- Ties a snake robot's joint actuator to the printed frame of its link, and takes the joint's torque: 3.1 N m peak.
- Datum: joint axis on the actuator's top flange; x aft.
- Actuator: Ø59 flange with a Ø46 boss, 9 high, through the middle. Six M3 socket screws on a Ø53 circle, first at 30°, press on this part.
- Frame: two ledges level with the flange, with M3 threads at x 34 and 42, y ±22. A wall post starts at x 48.
- A deck plate lies 10 above the flange from x 30 aft, so keep below it.
- On some joints a tether clamp, 9 × 22, stands on top at x 38, with M3 screws at y ±6.5. Its Ø3 line dips down into the frame behind it, near x 48.
- The frame is 60 wide.
- Eight a year, in pool water.

All the interfaces lie in two parallel planes, so a flat plate does the job: 3 mm aluminium, laser-cut, then drilled and tapped in a jig and anodised against the water.

- The outline is a 60 mm round that runs into a 60 mm wide tail, ending 0.5 mm short of the post.
- A 46.3 mm hole centres the actuator by its boss.
- Four countersunk screws hold it to the ledges. Each stands about 22 mm from the middle of the four, so the torque loads it with 3.1 / (4 × 0.022) = 35 N. Their heads lie flush.
- The clamp's two holes are tapped straight into the plate, which gives six turns of M3. Every collar has them, so there is one kind to make and stock.
- A notch 10 mm wide in the aft edge lets the tether dip, with 2 mm corners.

The model, in CadQuery:

```python
"""Collar."""

import math
import cadquery as cq

M3 = 3
M3_CLEAR = 3.4
CSK_D = 6.8  # ISO 10642 M3
PRINT_PLAY = 0.3
WIDTH = 60
PLATE = 3
POST_X = 48
SCREW_Y = 22
COLLAR_SCREWS = [(x, y) for x in (34, 42) for y in (-SCREW_Y, SCREW_Y)]
BOLT_R, BOLT_ANGLE = 26.5, 30
COVER_D = 46
CLAMP_X = 38
CLAMP_SCREW_Y = 6.5


def polar(radius, count, start=0):
    return [(radius * math.cos(a), radius * math.sin(a)) for a in (math.radians(start + 360 * k / count) for k in range(count))]


BOLTS = polar(BOLT_R, 6, BOLT_ANGLE)
CLAMP_SCREWS = [(CLAMP_X, y) for y in (-CLAMP_SCREW_Y, CLAMP_SCREW_Y)]

# the line dips into the frame here
notch = (
    cq.Workplane("XY")
    .box(9, 10, PLATE, centered=(True, True, False))
    .edges("|Z")
    .fillet(2)
    .translate((POST_X, 0, 0))
)

collar = (
    cq.Workplane("XY")
    .moveTo(0, -WIDTH / 2)
    .lineTo(POST_X - 0.5, -WIDTH / 2)
    .lineTo(POST_X - 0.5, WIDTH / 2)
    .lineTo(0, WIDTH / 2)
    .threePointArc((-WIDTH / 2, 0), (0, -WIDTH / 2))
    .close()
    .extrude(PLATE)
    .cut(notch)
    .edges("|Z and >X")
    .fillet(1.5)
)

collar = (
    collar.faces(">Z")
    .workplane(origin=(0, 0, 0))
    .hole(COVER_D + PRINT_PLAY)
    .pushPoints(BOLTS)
    .hole(M3_CLEAR)
    .pushPoints(COLLAR_SCREWS)
    .cskHole(M3_CLEAR, CSK_D, 90)
    .pushPoints(CLAMP_SCREWS)
    .hole(M3)
)

result = collar
```
